- Makes the stepped diameter that a balanced face seal needs on a plain Ø10 propeller shaft, and holds the seal at its working length.
- Datum: the floor of the seal's fixed seat, measured toward the propeller.
- Seal: steps from Ø10 to Ø14 at 18 mm; its turning head ends at 40 mm and must be backed there.
- Shaft: Ø9.98. A Ø4 pin crosses it at 48.5 mm and holds the sleeve.
- Propeller hub: bore Ø26 up to 45.5 mm, then Ø14.4 up to 54 mm.
- Sea water at 3.0 MPa outside, oil inside; no leak allowed along the shaft. 2,200 rpm.
- 20 a year.

Two leak paths meet here: under the seal's rubber on the outside, and along the shaft on the inside. The sleeve is turned from 316 and ground to 14 mm where the seal grips, with a lead-in 1.5 mm long so that the rubber isn't cut.

A collar, 22 mm across and 5 mm wide, starts at 40 mm and backs the seal head. The O-ring for the shaft lies inside this collar. Its groove is 12.4 mm across, which would leave only 0.8 mm of wall under the 14 mm part but leaves 4.8 mm here. A 1.5 mm cord in the 1.21 mm gap is squeezed by 19%.

The sea pushes on the ring between 14 and 10 mm with 75 mm² × 3.0 = 226 N. The cross pin takes that through 2 mm walls, at 226 / (2 × 2 × 4) = 14 MPa. The pin's hole is 4.1 mm, so the pin slides through the sleeve and presses only in the shaft.

The part in CadQuery (millimetres):

```python
"""Seal sleeve. z = 0 is its end inside the seal, 18 mm from the floor of the seal's seat; z points toward the propeller."""

import cadquery as cq

PROP_BEARING = (10, 26, 8)
FACE_L = 40
FACE_STEP = 18
BACKING_T = 3
OIL_ROOM_AT = 2601
OIL_ROOM_L = 8
SLEEVE_D, SLEEVE_COLLAR, SLEEVE_END = 14, (22, 5), 2665.5  # a sleeve makes the seal's step, and its collar sets the working length
SLEEVE_GROOVE, SLEEVE_HOLE = (1.5, 12.4), 4.1  # for O-ring cord 1.5, so far into the collar; the drive pin's hole
DRIVE_PIN_AT = 2660.5
FACE_FLOOR = OIL_ROOM_AT + OIL_ROOM_L + BACKING_T
SLEEVE_FROM = FACE_FLOOR + FACE_STEP
FACE_END = FACE_FLOOR + FACE_L
SPIGOT_GROOVE_W = 2


def section(outside, inside):
    """Half the section of a turned piece, from rows of z and diameter."""
    return cq.Workplane("XZ").polyline([(d / 2, z) for z, d in [*outside, *inside[::-1]]]).close()


SHAFT_D = PROP_BEARING[0]
SLEEVE_L, SLEEVE_GROOVE_AT = SLEEVE_END - SLEEVE_FROM, FACE_END + SLEEVE_GROOVE[0] - SLEEVE_FROM
COLLAR_AT = FACE_END - SLEEVE_FROM
COLLAR_END = COLLAR_AT + SLEEVE_COLLAR[1]
SLEEVE_OUTSIDE = [(0, SLEEVE_D - 1), (1.5, SLEEVE_D), (COLLAR_AT, SLEEVE_D), (COLLAR_AT, SLEEVE_COLLAR[0]), (COLLAR_END, SLEEVE_COLLAR[0]),
                  (COLLAR_END, SLEEVE_D), (SLEEVE_L - 0.5, SLEEVE_D), (SLEEVE_L, SLEEVE_D - 1)]
SLEEVE_INSIDE = [(0, SHAFT_D + 0.6), (0.5, SHAFT_D), (SLEEVE_L - 0.5, SHAFT_D), (SLEEVE_L, SHAFT_D + 0.6)]

groove = (
    cq.Workplane("XY", origin=(0, 0, SLEEVE_GROOVE_AT))
    .circle(SLEEVE_GROOVE[1] / 2)
    .circle((SHAFT_D - 1) / 2)
    .extrude(SPIGOT_GROOVE_W)
)
pin_hole = (
    cq.Workplane("XZ", origin=(0, 0, DRIVE_PIN_AT - SLEEVE_FROM))
    .circle(SLEEVE_HOLE / 2)
    .extrude(SLEEVE_D, both=True)
)

result = (
    section(SLEEVE_OUTSIDE, SLEEVE_INSIDE)
    .revolve(360, (0, 0, 0), (0, 1, 0))
    .cut(groove)
    .cut(pin_hole)
)
```
